The first hinge of a load-carrying arm needs its pin. The hinge axis is vertical, and the arm is swung by hand through 180 degrees. Heights are from the middle of the arm's hub, up positive.

1. The hub is 200 mm high with a 30 mm bore. The pin turns with it, held by four M6 set screws from one side, 7 mm left and right of the axis at heights -90 and -74.
2. Tapered roller bearings, 30 mm bore and 17 wide, sit at 109 to 126 above and below. Spacers fill the gaps to the hub.
3. A KM6 locknut (M30x1.5, 7 mm thick) under the lower bearing sets the preload.
4. A lip seal for a 40 mm shaft runs at 172.5 to 179.5.
5. A clamp collar of 40 mm bore grips the pin at 180 to 202, dry, with 100 Nm.
6. Each bearing takes 20 kN sideways.

Sixty a year.

Bending where the pin leaves the hub decides the steel. Each bearing's middle is 17.5 mm outside the hub, so 20 kN give 350 Nm, and a 30 mm shaft sees 350,000 / 2,650 = 132 MPa, or about 160 MPa where the flat for the set screws begins. Tempered 42CrMo4 has ample reserve for this and for shocks. Every feature but one is round, so the pin is turned from bar.

The 30 mm journal runs through both bearings and the hub. Above the upper bearing it steps up to 40 mm. This step is the shoulder against which the locknut draws bearings, spacers and hub together. The same 40 mm head carries the seal and then the collar. It ends at 202, flush with the collar, and stays free of oil there.

At the lower end there is an M30x1.5 thread with an undercut behind it. A milled flat, 26 mm long and 11 mm from the axis, gives the four set screws a seat, so that the collar's 100 Nm can't turn the pin in the hub.

CAD program (build123d, mm):

```python
"""Shoulder pin."""

from build123d import *

INNER_H = 200
LUG_GAP, PILLOW_H = 2, 78
PIN_D = 30
PIN_HEAD_D = 40
PIN_FLAT = 11
PIN_SCREW_IN = 18
PIVOT_BEARING = (30, 55, 17)  # 32006 X, ISO 355
PIVOT_SHOULDER = 7
PIVOT_NUT = (45, 7)
COLLAR_H = 22


def block(x0, x1, y0, y1, z0, z1, mode=Mode.ADD):
    with Locations(((x0 + x1) / 2, (y0 + y1) / 2, (z0 + z1) / 2)):
        Box(abs(x1 - x0), abs(y1 - y0), abs(z1 - z0), mode=mode)


def turned(profile, places=(Location(),), mode=Mode.ADD):
    """Revolves an outline of (diameter, z) about z at each place."""
    outline = Face(Wire.make_polygon([(d / 2, 0, z) for d, z in profile]))
    with Locations(*places):
        add(Solid.revolve(outline, 360, Axis.Z), mode=mode)


SEAT = LUG_GAP + PIVOT_SHOULDER  # from a hub's face to its bearing
PIN_JOURNAL, PIN_FLAT_L = PIN_D - 0.02, 26


def pin_grip(half):
    """From the middle of a hub of that half height to the outer face of its bearing."""
    return half + SEAT + PIVOT_BEARING[2]


half = INNER_H / 2
head = PILLOW_H - PIVOT_SHOULDER - PIVOT_BEARING[2] + COLLAR_H

d, grip = PIN_JOURNAL, pin_grip(half)
end, top, journal = -grip - PIVOT_NUT[1] - 1.5, grip + head, PIN_HEAD_D - 0.05
with BuildPart() as pin:
    turned([(0, end), (d - 2.5, end), (d, end + 1.25), (d, -grip + 1), (d - 2.5, -grip + 1), (d - 2.5, -grip + 4), (d, -grip + 4), (d, grip), (journal - 1, grip), (journal, grip + 0.5), (journal, top - 1), (journal - 2, top), (0, top)])
    block(-PIN_D, PIN_D, -PIN_D, -PIN_FLAT, PIN_SCREW_IN - half - PIN_FLAT_L / 2, PIN_SCREW_IN - half + PIN_FLAT_L / 2, Mode.SUBTRACT)

result = pin.part
```
